Turns the mains into rectified voltage at the input of a 550 W supply.

- Mains: 100 to 240 V, plus a tenth; 6.3 A at 100 V.
- Mount: flat against an earth-free aluminium heat sink, with one M3 screw 17.65 mm above the board. The screw's head is 5.6 mm across.
- Room along the sink: 11.2 mm to one side of the screw, 11.7 mm to the other.
- Board: 1.6 mm thick, four 1.5 mm holes in a row at 5.08 mm pitch, 2 mm in front of the sink's face, centred on the screw.
- Its case must insulate it from the sink.
- Fan-cooled; the sink may reach about 100 °C.
- 200,000 a year, one in each supply.

The highest mains peak is 264 × 1.41 = 373 V, so a 600 V bridge has room for surges that the filter lets through. At 6.3 A the average current is 5.7 A, and two diodes in series at about 0.95 V lose some 11 W. I take a 15 A part, since a hot sink leaves less of the rating usable.

A fully moulded GBU package needs no insulating pad. It is 22 mm wide, so it fits between the sink's end and the next device, and 3.5 mm thick, which keeps the heat's path short.

The 3.2 mm hole passes the M3 screw. The body reaches 3.3 mm above the screw's axis, so the head bears fully on it.

The body starts 4 mm above the board. The four 1.2 mm leads have that length free to give a little as the sink warms, and they reach 1.4 mm below the board for soldering.

The model, in FreeCAD:

```python
"""Bridge rectifier. A fully moulded power device, with its back on y = 0."""

import FreeCAD as App
import Part
from FreeCAD import Vector

BOARD_T = 1.6
LEAD_L = BOARD_T + 1.4
SINK_H = 27
FIN_T = 1.2
FINS = 7
FIN_PITCH = (SINK_H - FIN_T) / (FINS - 1)
SINK_LIFT, SINK_SCREW_Z = 2, FIN_T / 2 + 3.5 * FIN_PITCH  # clear of the tracks; between two fins
DEVICE_Z = SINK_LIFT + SINK_SCREW_Z
d, places = 1.2, [(5.08 * (1.5 - k), 2) for k in range(4)]

width = 22
tab = 3.5

device = Part.makeBox(width, tab, DEVICE_Z + 3.3 - 4, Vector(-width / 2, 0, 4))
hole = Part.makeCylinder(1.6, tab + 2, Vector(0, -1, DEVICE_Z), Vector(0, 1, 0))
device = device.cut(hole)

leads = [
    Part.makeCylinder(d / 2, LEAD_L + 5, Vector(x, y, -LEAD_L))
    for x, y in places
]

result = device.multiFuse(leads).removeSplitter()
Part.show(result)
```
